- Job: one half of a gas burner blade. With its mirrored half it draws in air, mixes it with gas and burns the mixture along its top edge.
- Datum: the jet's axis, at the blade's inlet end, on the plane where the halves meet.
- Jet: 1.3 mm, about 9.5 mm in front of the inlet.
- End plates: 132 mm apart inside and 0.8 mm thick. The inlet's plate has an opening 14 mm wide and 20 high round the axis. Both have slots 1.3 mm wide, from 24 to 40.3 mm above it.
- Room: floor 17 mm below the axis; flame bridge 53 mm above it, over both ends. The next blade is 24 mm away, with air rising between.
- Load: 2.2 kW of gas per blade; the top edge runs hot.
- Quantity: seven per boiler, 140,000 a year.

At 140,000 a year this is a pressing. I use 0.5 mm stainless steel 304, which stretches well and stands the heat.

The channel is pressed 6.5 mm deep, so a pair is 14 mm thick outside and leaves 10 mm for air between blades. It starts 20 mm high to match the inlet, narrows to about 9 mm, where the jet pulls in air, then widens to 16 mm so that the mixture slows. It turns up at the far end and comes back under the ports in a chamber that shrinks from 25 to 13 mm in height. The section falls as the ports take gas off, which keeps the flames even.

There are 31 slots of 1.2 × 3.2 mm. A pair has 238 mm², which makes 2,200/238 = 9 W/mm². The slots are over twice as wide as the sheet is thick, so the punches last.

A tab at each end, 16 mm high, enters the end plate's slot; two halves make 1.0 mm in 1.3.

The model, in FreeCAD:

```python
"""Blade half left."""

import math

import FreeCAD as App
import Part
from FreeCAD import Vector

BLADE_T = 0.5
BLADE_L = 132
BLADE_DEEP = 6.5
BLADE_LOW, BLADE_TOP, BLADE_TAB, PORT_Y = -14, 51, (24, 40), 46
VENTURI = [(-12, -10), (2, -10), (20, -4.5), (126, -9), (126, PORT_Y), (6, PORT_Y), (6, 33), (108, 21), (108, 8), (20, 4.5), (2, 10), (-12, 10)]
PORTS, PORT_W, PORT_Z = [14 + 3.4 * k for k in range(31)], 1.2, (2.2, 5.4)


def rounded_wire(points, radius):
    """A closed polygon with an arc at every corner."""
    arcs = []
    for i, corner in enumerate(points):
        back = (points[i - 1] - corner).normalize()
        ahead = (points[(i + 1) % len(points)] - corner).normalize()
        half = back.getAngle(ahead) / 2
        reach = radius / math.tan(half)
        middle = corner + (back + ahead).normalize() * (radius / math.sin(half) - radius)
        arcs.append((corner + back * reach, middle, corner + ahead * reach))
    edges = []
    for arc, following in zip(arcs, arcs[1:] + arcs[:1]):
        edges.append(Part.Arc(*arc).toShape())
        edges.append(Part.LineSegment(arc[2], following[0]).toShape())
    return Part.Wire(edges)


def blade_form(skin):
    """The punch of a blade half, grown by skin."""
    outline = rounded_wire([Vector(x, y, skin) for x, y in VENTURI], 5)
    if skin:
        outline = outline.makeOffset2D(skin)
    punch = Part.Face(outline).extrude(Vector(0, 0, BLADE_DEEP))
    block = Part.makeBox(BLADE_L + 50, BLADE_TOP - BLADE_LOW + 40, skin + 10, Vector(-30, BLADE_LOW - 20, -10))
    form = block.fuse(punch).removeSplitter()
    rim = [e for e in form.Edges if abs(e.CenterOfMass.z - skin - BLADE_DEEP) < 0.01]
    form = form.makeFillet(2.5 + skin, rim)
    # the foot of the punch, without the rim of the block
    foot = [
        e for e in form.Edges
        if abs(e.CenterOfMass.z - skin) < 0.1
        and -20 < e.CenterOfMass.x < BLADE_L + 10
        and BLADE_LOW - 10 < e.CenterOfMass.y < BLADE_TOP + 10
    ]
    return form.makeFillet(2 - skin, foot)


(low, high), start, end = BLADE_TAB, 0.15, BLADE_L - 0.15
corners = [(start, BLADE_LOW), (end, BLADE_LOW), (end, low), (end + 2.5, low), (end + 2.5, high), (end, high), (end, BLADE_TOP), (start, BLADE_TOP), (start, high), (start - 2.5, high), (start - 2.5, low), (start, low)]
outline = Part.Face(Part.makePolygon([Vector(x, y, -10) for x, y in corners + corners[:1]])).extrude(Vector(0, 0, 20))
ports = Part.makeCompound([
    Part.makeBox(PORT_W, 5, PORT_Z[1] - PORT_Z[0], Vector(x - PORT_W / 2, PORT_Y - 2.5, PORT_Z[0]))
    for x in PORTS
])

result = blade_form(BLADE_T).cut(blade_form(0)).common(outline).cut(ports).removeSplitter()
Part.show(result)
```
